In the left hind toe of a hopping toy a small wheel must roll forward freely and lock when the foot kicks back, and this is its hub, needed 100,000 times a year. It turns on a 2 mm steel pin and carries a soft tyre, 15 mm outside, 10.8 inside and 2.8 wide, whose middle is 1.7 mm out from the leg's seam; a pawl 1.8 mm thick lies from 3.4 to 5.2 mm out, pivots 10.3 mm from the axle, up and 35° to the rear, and its tip can come within 2.9 mm of the axle. The toe leaves room from 0 to 5.5 mm, but only 8 mm across beyond 3.4 mm. A child dragging the toy backwards can put 20 N on the tyre, on a dusty floor.

Wheel and ratchet in one piece cannot slip on each other, and acetal runs on a steel pin without care. The rim is 11.3 mm across and 2.8 wide, so the tyre is stretched by 0.5 mm and grips it.

Outside the rim stands the ratchet, 2.2 mm thick. Its 11 teeth go from 2.7 to 3.6 mm radius, which keeps them inside the 8 mm space and lets the pawl's tip reach the root. Each tooth has one radial face that locks and one long ramp that lifts the pawl as the wheel rolls forward. The wheel can turn back by up to 33° before it catches; finer teeth would be lower and easier to jump.

At 20 N on the tyre a tooth takes 20 × 7.5 / 3.15 = 48 N. The pawl covers 0.73 by 1.8 mm of it, which makes about 37 MPa once the edges have bedded in, and acetal bears that. The bore is 2.1 mm, loose enough for some dust. The teeth have a hand, so this hub works in the left leg only. It would also go into the right one and lock the wrong way there, so the two must be kept apart on the line.

The model, in build123d:

```python
"""Left wheel hub, about its axle: x forward, y up. z = 0 is the rim's inner face, 0.3 mm out from the leg's seam, and outward is -z."""

import functools
import math
from build123d import *

WHEEL_RIM = 11.3
WHEEL_W = 2.8
RATCHET, RATCHET_W = (11, 2.7, 3.6, 70), 2.2  # teeth, root, tip, and where the pawl bears
PIN_BORE = 2.1


def polar(at, length, angle):
    return (at[0] + length * math.cos(math.radians(angle)), at[1] + length * math.sin(math.radians(angle)))


@functools.cache
def make_right_wheel_hub():
    teeth, root, tip, start = RATCHET
    with BuildPart() as hub:
        with BuildSketch():
            Circle(WHEEL_RIM / 2)
        extrude(amount=WHEEL_W)
        with BuildSketch(Plane.XY.offset(WHEEL_W)):
            Polygon(*[polar((0, 0), r, start + 360 * k / teeth) for k in range(teeth) for r in (tip, root)], align=None)
        extrude(amount=RATCHET_W)
        Hole(PIN_BORE / 2)
    return hub.part


part = make_right_wheel_hub()

with BuildPart() as other:
    mirror(part, Plane.XY)

result = other.part
```
